On each side of a conveyor's incline two chain rails, 40 mm wide and 10 mm thick, are welded to the trough wall by one edge only, and a web has to tie their free edges together. Measured down from the trough's rim, the upper rail's underside lies at 103 mm and the lower rail's top at 170 mm; both run 1640 mm from the incline's foot, and an 8 mm ledge that carries half of a 42 kg deck meets the web's inner face at 113 mm. Wet, abrasive chips pass beside it, and the yearly need is 120.

Welded by one edge, each rail is a 40 mm cantilever under the chain rollers. A continuous web along the free edges turns wall, rails and web into a closed box, and also keeps chips from packing in between the rails. Separate posts would tie the rails but leave that space open.

The rails fix its height at 67 mm and its length at 1640 mm. Thickness is my choice: 5 mm S235 gives the ledge a sound base for stitch welds. The deck's 210 N per side is a trivial load on it.

It is a plain laser-cut strip with no holes or folds, so the same piece serves both sides. It is painted with the casing.

The part in FreeCAD (millimetres):

```python
"""Incline web. z = 0 is its upper edge, 103 below the trough's rim; y runs up from the incline's foot."""

import math

import FreeCAD as App
import Part
from FreeCAD import Vector

PITCH = 63
TEETH = 6
ROLLER_D = 36
CHAIN_R = PITCH / 2 / math.sin(math.pi / TEETH)
AXIS_DEPTH = 137.5
RAIL_T = 10
RAIL_PLAY = 0.5
HOLD_PLAY = 2.5
WEB_T = 5
UPPER_RAIL = AXIS_DEPTH - CHAIN_R + ROLLER_D / 2 + RAIL_PLAY
HOLD_RAIL = AXIS_DEPTH + CHAIN_R - ROLLER_D / 2 - HOLD_PLAY - RAIL_T
WEB_TOP = UPPER_RAIL + RAIL_T
WEB_H = HOLD_RAIL - WEB_TOP
GUIDE_TO = 1640
width = WEB_T
length = GUIDE_TO
thick = WEB_H

result = Part.makeBox(width, length, thick, Vector(-width / 2, 0, -thick))
Part.show(result)
```
